- Propeller for an underwater thruster that must give 52 N standing still, at 3,500 rpm and 0.5 N m (0.6 peak). It also runs in reverse.
- Turns anticlockwise seen from downstream when driving ahead.
- Runs in a nozzle with a 79 mm throat. Datum: nozzle's middle, z downstream.
- It slips over the motor's rotor: 35 mm across, end face at z = 13, with M3 threads 10 mm each side of the axis.
- The rotor's end has four 4 mm water holes on an 11 mm radius, at 60, 120, 240 and 300°. They must stay open, and air must escape.
- The motor's fixed base, 40 mm across, ends at z = −18.
- Fresh and sea water, with sand and weed. 90 a year.

At 90 a year a mould isn't justified, and twisted blades on a hollow hub are slow to mill. Nylon powder printing makes them in one piece, and PA12 takes a knock from gravel.

The hub is 40 mm across, flush with the base, with 2.3 mm of wall round the rotor. That leaves 3,650 mm² of throat, so 52 N needs about √(52 / 3.65) = 3.8 m/s of flow. A pitch of 85 mm would give 5.0 m/s without slip, which leaves a quarter for it.

Three blades reach 76 mm, 1.5 mm short of the throat. Near the root each is 27 mm wide and 2.4 thick. A third of the thrust, 10 mm out from the hub, bends it to about 7 MPa, low for nylon.

A 3 mm wall bears on the rotor's face under two M3 screws, with 4.5 mm holes over the water holes. The hollow spinner smooths the flow, and a 3 mm hole in its tip lets the air out.

The model, in FreeCAD:

```python
"""Left propeller."""

import math
import FreeCAD as App
import Part
from FreeCAD import Vector

CLEAR = {2: 2.4, 3: 3.4, 4: 4.5, 5: 5.5, 6: 6.6}
SIDES = (-1, 1)
POST_BORE = 6.2
HUB_R = 20
BASE_Z = (-30, -18)
TUBE_END = 4.5
MAGNET_RING_D = 35
SLEEVE_FLANGE = (14, 1.5)
FLUSH_D = 4
FLUSH_R = 11
TIP_HOLE_D = 3
SHAFT_D = 6
END_PLAY = 0.1
ROTOR_Z, PROP_SCREW_R, PROP_WALL = (TUBE_END + SLEEVE_FLANGE[1] + END_PLAY, 13), 10, 3
PROP_PITCH, BLADES, BLADE_Z, SPINNER_TIP = 85, 3, -2, 47
BLADE_ROWS = [(14, 20, 2.8), (21, 27, 2.4), (28, 33, 2), (34, 28, 1.6), (37.3, 15, 1.3)]  # radius, chord and thickness of the 76 mm propeller


def polar(radius, angle):
    return radius * math.cos(math.radians(angle)), radius * math.sin(math.radians(angle))


def rod(d, z0, z1, at=(0, 0)):
    return Part.makeCylinder(d / 2, z1 - z0, Vector(at[0], at[1], z0))


def blade_section(r, chord, thickness):
    angle = math.atan2(PROP_PITCH, 2 * math.pi * r)
    along = Vector(0, math.cos(angle), math.sin(angle))
    across = Vector(0, -math.sin(angle), math.cos(angle)) * (thickness / 2)
    nose = along * (thickness / 2)
    front = Vector(r, 0, BLADE_Z) + along * ((chord - thickness) / 2)
    back = Vector(r, 0, BLADE_Z) - along * ((chord - thickness) / 2)
    return Part.Wire([
        Part.LineSegment(back - across, front - across).toShape(),
        Part.Arc(front - across, front + nose, front + across).toShape(),
        Part.LineSegment(front + across, back + across).toShape(),
        Part.Arc(back + across, back - nose, back - across).toShape(),
    ])


def spinner_curve(*points):
    curve = Part.BSplineCurve()
    curve.interpolate(
        Points=[Vector(x, 0, z) for x, z in points],
        InitialTangent=Vector(0, 0, 1),
        FinalTangent=Vector(-1, 0, 0.3),
    )
    return curve.toShape()


PROP_SCREWS = [(s * PROP_SCREW_R, 0) for s in SIDES]
FLUSH_HOLES = [polar(FLUSH_R, a) for a in (60, 120, 240, 300)]


def make_right_propeller():
    wall = ROTOR_Z[1] + PROP_WALL
    blade = Part.makeLoft([blade_section(*row) for row in BLADE_ROWS], True, False, False, 8)

    outer = spinner_curve((HUB_R, wall), (11, SPINNER_TIP - 9), (0, SPINNER_TIP))
    inner = spinner_curve((HUB_R - 2, wall), (9, SPINNER_TIP - 10), (0, SPINNER_TIP - 3))
    tip = Part.makeLine(Vector(0, 0, SPINNER_TIP), Vector(0, 0, SPINNER_TIP - 3))
    hub = Part.makePolygon([
        Vector(HUB_R - 2, 0, wall),
        Vector(0, 0, wall),
        Vector(0, 0, BASE_Z[1] + 1.5),
        Vector(HUB_R, 0, BASE_Z[1] + 1.5),
        Vector(HUB_R, 0, wall),
    ])
    profile = Part.Face(Part.Wire([outer, tip, inner] + hub.Edges))
    prop = profile.revolve(Vector(0, 0, 0), Vector(0, 0, 1), 360)

    for i in range(BLADES):
        prop = prop.fuse(blade.rotated(Vector(0, 0, 0), Vector(0, 0, 1), 30 + i * 360 / BLADES))
    prop = prop.removeSplitter()

    holes = [
        rod(MAGNET_RING_D + 0.4, BASE_Z[1], ROTOR_Z[1]),
        rod(SHAFT_D + 1, ROTOR_Z[1], wall),
    ]
    for at in FLUSH_HOLES:
        holes.append(rod(FLUSH_D + 0.5, ROTOR_Z[1], wall, at))
    holes.append(rod(TIP_HOLE_D, wall, SPINNER_TIP + 1))
    for at in PROP_SCREWS:
        holes.append(rod(CLEAR[3], ROTOR_Z[1], wall, at))
        holes.append(rod(POST_BORE, wall, SPINNER_TIP, at))
    for hole in holes:
        prop = prop.cut(hole)
    return prop.removeSplitter()


part = make_right_propeller()

result = part.mirror(Vector(0, 0, 0), Vector(1, 0, 0))
Part.show(result)
```
